Behind the two motors in an exoskeleton's thigh, one flat part ties the knee's block to the hip's housing and carries the cooling fan. This is the shortest thigh size. Heights are from the lower screw row, widths from the motors' centre line.

- Block and housing: two M4 threads each, at ±11 mm, at heights 0 and 208.
- Motors: 54 mm square, with their rear faces against the part.
- Cooling fins, 40.2 mm wide and 40 mm long, are bonded to the motors after this part is on. They are centred at 63 and 146 mm.
- Fan: four press-in standoffs, of the hardened kind that seats in 7075, with 4.2 mm shanks, at ±16 mm both ways round height 104.5.
- Load: twist of the thigh pushes one end sideways against the other, in the part's own plane, with 190 N.
- Room: 29 mm toward the leg, 28 mm outward.
- Quantity: 120 a year, all four thigh sizes together.

The fins have to pass through the rail, and the holes for them decide its strength. Each window is 41 mm square, which leaves 0.4 mm beside the fins. At 54 mm wide, flush with the motors, the rail keeps a 6.5 mm strip on each side.

A strip carries half of the 190 N and bends like a short leg fixed at both ends: 95 N × 20.5 mm / 14 mm³ is about 140 MPa. The 1 mm corners raise that locally. 5052 sheet, yielding near 195, would have little left, so the rail is 7075-T6 with about 460.

It is 2 mm sheet, cut by laser in one operation with all its holes. The rail ends 6 mm beyond each screw row. Between the windows 42 mm of full width remains, where the four fan standoffs sit.

CAD program (build123d, mm):

```python
"""Rear rail, drawn flat: X outward from the shin rod's centre line, Y up the thigh from the knee axis. The brief's zero lies at X 17, Y 135."""

from build123d import *

THIGH_SIZES = (376, 406, 436, 466)  # hip axis to knee axis, built to the wearer's measure; the sizes differ in rails, ducts, thigh plates, liners and channels
HIP_Z = THIGH_SIZES[0]
CLEAR = {3: 3.4, 4: 4.5, 5: 5.5, 6: 6.6}
STANDOFF_HOLE = 4.2
SHEET = 2
MOTOR_X = 17
MOTOR_SQUARE = 54
REDUCER_END = 38
OUT_SHOULDER = 3
PINION_Z = (19, 28)
SPUR_FACE = 15
KNEE_FACE = 140
BLOCK_TOP = KNEE_FACE - 10
HIP_FACE = -(PINION_Z[0] + SPUR_FACE + OUT_SHOULDER)
HIP_WALL = 8
RAIL_Z = (BLOCK_TOP - 1, HIP_Z - 27)
RAIL_SCREW_X = (6, 28)
REAR_RAIL_W = MOTOR_SQUARE  # flush with the motors: the strips beside the fin windows carry the thigh's twist
RAIL_SCREW_Z = ((BLOCK_TOP + KNEE_FACE) / 2, HIP_Z + HIP_FACE + HIP_WALL / 2)
FIN_LONG = 40
FIN_ROOM = 41
FIN_Z = (KNEE_FACE + REDUCER_END + FIN_LONG / 2, HIP_Z + HIP_FACE - REDUCER_END - FIN_LONG / 2)
FAN_Z = sum(FIN_Z) / 2
FAN_HOLES = [(x, y) for x in (-16, 16) for y in (-16, 16)]


def pierce(points, d):
    with Locations(*points):
        Circle(d / 2, mode=Mode.SUBTRACT)


RAIL_SCREWS = [(x, z) for x in RAIL_SCREW_X for z in RAIL_SCREW_Z]
width = REAR_RAIL_W
windows = [(z, FIN_ROOM, FIN_ROOM, 1) for z in FIN_Z]
standoffs = [(MOTOR_X + x, FAN_Z + z) for x, z in FAN_HOLES]

with BuildPart() as bar:
    with BuildSketch():
        with Locations((MOTOR_X, sum(RAIL_Z) / 2)):
            RectangleRounded(width, RAIL_Z[1] - RAIL_Z[0], 3)
        for z, *size in windows:
            with Locations((MOTOR_X, z)):
                RectangleRounded(*size, mode=Mode.SUBTRACT)
        pierce(RAIL_SCREWS, CLEAR[4])
        pierce(standoffs, STANDOFF_HOLE)
    extrude(amount=SHEET)

result = bar.part
```
